Two linear drives move a robot's wrist, each through a link that leans as the wrist bends. A bronze crosshead, Ø13.94 and 10 long, carries the link's ball, and your part must keep it on the drive's axis.

Heights are from the front deck's upper face. That deck has a Ø16 pocket 2 mm deep. A second deck, from 23 to 27, has a Ø16 reamed hole, and the two decks have to line up with each other. The ball's centre sits 7.7 above the crosshead's lower end and travels from 7.6 to 39.6. At its lowest the Ø5 link leans 8.9°, and it must not touch anything. At its highest it leans 13°.

Side thrust reaches 200 N. It runs in grease, indoors; 600 a year are needed.

A plain tube does both jobs: it guides the crosshead and lines up the decks. It stands in the lower pocket and passes through the upper hole, with an outside of 15.97 mm for a close slide in both. Retaining compound in the upper hole holds it down, as the crosshead's friction could otherwise lift it. The bore is 14.00, which gives the crosshead 0.06 of play.

Its length is a compromise. The tube ends 39 mm above the deck and its last millimetre is flared by 0.5. That alone doesn't clear a plain Ø5 link: with the ball at its lowest, the link reaches 30.4 × tan 8.9° + 2.5 / cos 8.9° = 7.29 mm from the axis where the flare begins, 0.29 mm into the bore. A longer flare would have to start some 2 mm lower, and the crosshead needs that bore at the top of its travel. So the link's designer is asked for a waist of Ø4 from 26 to 33 mm above the ball's centre, which leaves 0.2 mm clear and is still thicker than the core of the link's M4 threads. The tube is drawn for a link with that waist, and doesn't suit one without it. With the ball at its highest, the crosshead then stands about 3 mm proud and the thrust acts just past the rim, but some 6 mm stays in the full bore.

Stainless 303 turns cleanly, doesn't rust under old grease, and pairs well with bronze. Bore and outside are cut in one chucking, so that they are concentric. Even on those 6 mm the average pressure is low: 200 / (14 × 6) = 2.4 MPa. But the thrust acts 1.6 mm past the full bore, 4.6 from the middle of those 6 mm, so if the drive's rod takes none of the tilt the edge sees 2.4 × (1 + 6 × 4.6 / 6) = 13 MPa. Greased bronze still bears that.

CAD program (build123d, mm):

```python
"""Crosshead guide. Stands in the front deck's pocket and passes through the second deck, so that it lines the two decks up.
z = 0 is the tube's lower end, 2 below the front deck's upper face. SLIDE_Z counts from the forearm's foot, where that face is at 134."""

from build123d import *

PLAY = 0.03
LEAD_IN = 0.3
SLIDE_BORE = 14
SLIDE_D = 16
SLIDE_Z = (132, 173)


def outline(points, mode=Mode.ADD):
    turn = sum(a[0] * b[1] - b[0] * a[1] for a, b in zip(points, [*points[1:], points[0]]))
    Polygon(*(points if turn > 0 else points[::-1]), align=None, mode=mode)


SLIDE_L = SLIDE_Z[1] - SLIDE_Z[0]
SLIDE_R = (SLIDE_D - PLAY) / 2
SLIDE_PROFILE = [(SLIDE_BORE / 2, 0), (SLIDE_R - LEAD_IN, 0), (SLIDE_R, LEAD_IN), (SLIDE_R, SLIDE_L), (SLIDE_BORE / 2 + 0.5, SLIDE_L), (SLIDE_BORE / 2, SLIDE_L - 1)]
profile = SLIDE_PROFILE

with BuildPart() as part:
    with BuildSketch(Plane.XZ):
        outline(profile)
    revolve(axis=Axis.Z)

result = part.part
```
